Marshals need to see which way a landed racing quadcopter points. This part is the marker on its roof. It must stand at least 30 mm above the top plate, and hurt neither people nor itself when the craft lands on it.

Datum: frame centre, x forward, z = 0 on the top plate.

- Two M3 screws at (27.5, ±14), with 5.7 mm heads, also hold the top plate, so their clamp must not relax.
- Bought steel spacers are available for them: 2 mm long, 4.5 mm outside, with a 5.5 x 0.5 mm flange at the bottom.
- One M2 screw at (11, 0), with a 4 mm head, goes into a nut in the plate. It is driven last, from above.
- The plate's front edge runs through (31, ±9), (34.6, ±12.4) and (32.3, ±17.5). A camera housing borders it and ends at z = 2.5.

1,500 a year are wanted. Flexible plastics cannot be printed here.

TPU bends under a landing and springs back, and moulding is the way this shop can shape it. The tool parts at the underside, with a slide for the horn's overhanging back.

The base is 2.5 mm thick, flush with the camera housing, and follows the plate's nose. The spacers press from below into 4.3 mm holes, with recesses for their flanges. Steel therefore carries the M3 clamp. Each head sits in a 0.3 mm recess and squeezes the 1.7 mm of TPU between it and the flange to 1.5 mm, which holds the base without play.

The horn reaches 38.7 mm above the plate. It leans back and has its keel forward, so it shows the heading. It tapers from 14 mm wide at the foot to under 4 mm at the tip, and it can be pushed aside to drive the M2 screw.

A core from below, 16 mm deep, thins the thick foot. Just above it the horn is still nearly 8 mm thick and may sink a little.

CAD program (CadQuery, mm):

```python
"""Fin."""

import math

import cadquery as cq

POST_X, POST_Y = 27.5, 14
QUARTERS = [(1, 1), (1, -1), (-1, -1), (-1, 1)]  # front left, front right, rear right, rear left
POSTS = [(sx * POST_X, sy * POST_Y) for sx, sy in QUARTERS]
M2_CLEAR = 2.2
M3_HEAD = (5.7, 1.65, 2)  # ISO 7380: across, high, key
M2_HEAD = (4, 1.2, 1.5)
LIMITER_D = 4.5
LIMITER_FLANGE = (5.5, 0.5)  # across, high: it spreads the M3 screw's clamp on the top plate, in a recess under the fin
TOP_NOSE = [(31, 9, 1.5), (34.6, 12.4, 1), (32.3, 17.5, 2.5), (26.8, 19.1, 4)]  # the fin's base and the camera housing follow it
FIN_SCREW_X = 11
STRETCH = 0.2  # a bore is this much under what it grips
FIN_BASE = 2.5
FIN_TAIL = [(24.2, 18.2, 2), (19, 8.6, 18), (7.9, 3.2, 2)]
FIN_ROWS = [  # height over the base, back, shoulder, keel, half width
    (0, 16, 23.4, 30.2, 7), (5, 15.9, 23.2, 28.9, 5.7), (10, 15.6, 22.7, 27.3, 4.6), (16, 14.6, 21.3, 24.9, 3.4),
    (23, 12.7, 18.6, 21.3, 2.6), (30, 9.6, 14.5, 16.8, 2.2), (36.2, 6.7, 9.8, 12, 1.9)]
FIN_EDGE_R, FIN_FOOT_R, FIN_TIP_R = 1.1, 1.2, 0.8
FIN_RECESS_PLAY, FIN_RECESS_DEPTH = 0.4, 0.3  # round each screw head; the head squeezes what is left of the base down to the spacer's length
FIN_CORE = [(0, 18, 22.6, 26.6, 4.2), (16, 18.3, 21.2, 22.6, 1.2)]  # the horn is cored from below: height, back, shoulder, keel, half width


def outline(corners, z=0):
    """A closed wire of straight lines, each corner rounded to its own radius."""
    points = [cq.Vector(x, y) for x, y, _ in corners]
    wire = cq.Workplane("XY", origin=(0, 0, z))
    for i, (point, corner) in enumerate(zip(points, corners)):
        r = corner[2]
        back = (points[i - 1] - point).normalized()
        ahead = (points[(i + 1) % len(points)] - point).normalized()
        half = back.getAngle(ahead) / 2
        start = point + back * (r / math.tan(half))
        end = point + ahead * (r / math.tan(half))
        middle = point + (back + ahead).normalized() * (r / math.sin(half) - r)
        wire = wire.lineTo(start.x, start.y) if i else wire.moveTo(start.x, start.y)
        wire = wire.threePointArc((middle.x, middle.y), (end.x, end.y))
    return wire.close()


def flipped(corners, sx, sy):
    """The corners mirrored into another quarter, still in the same sense."""
    return [(sx * x, sy * y, *r) for x, y, *r in corners][::sx * sy]


def both_sides(left):
    return [*left, *flipped([c for c in left if c[1]], 1, -1)]


def horn(rows, z0=0):
    """A loft through five-sided sections, keel forward."""
    return cq.Solid.makeLoft([
        outline(both_sides([(keel, 0, FIN_EDGE_R), (shoulder, half, FIN_EDGE_R), (back, half, FIN_EDGE_R)]), z0 + z).val()
        for z, back, shoulder, keel, half in rows])


foot = cq.selectors.BoxSelector((0, -10, FIN_BASE - 0.1), (40, 10, FIN_BASE + 0.1))
trim_height = FIN_BASE + 2 * FIN_FOOT_R
trim = (
    cq.Workplane("XY")
    .rect(4 * POST_X, 4 * POST_Y)
    .extrude(trim_height)
    .cut(outline(both_sides([*TOP_NOSE, *FIN_TAIL])).extrude(trim_height))
)

fin = (
    cq.Workplane("XY")
    .rect(4 * POST_X, 4 * POST_Y)
    .extrude(FIN_BASE)
    .union(cq.Workplane(obj=horn(FIN_ROWS, FIN_BASE)))
    .edges(foot)
    .fillet(FIN_FOOT_R)
    .faces(">Z")
    .edges()
    .fillet(FIN_TIP_R)
    .cut(trim)
    .cut(cq.Workplane(obj=horn(FIN_CORE)))
)

base_top = cq.Workplane("XY", origin=(0, 0, FIN_BASE))
fin = (
    fin.copyWorkplane(base_top)
    .pushPoints(POSTS[:2])
    .cboreHole(LIMITER_D - STRETCH, M3_HEAD[0] + FIN_RECESS_PLAY, FIN_RECESS_DEPTH, FIN_BASE)
    .copyWorkplane(cq.Workplane("XY"))
    .pushPoints(POSTS[:2])
    .circle((LIMITER_FLANGE[0] + FIN_RECESS_PLAY) / 2)
    .cutBlind(LIMITER_FLANGE[1])
    .copyWorkplane(base_top)
    .pushPoints([(FIN_SCREW_X, 0)])
    .cboreHole(M2_CLEAR, M2_HEAD[0] + FIN_RECESS_PLAY, FIN_RECESS_DEPTH, FIN_BASE)
)

result = fin
```
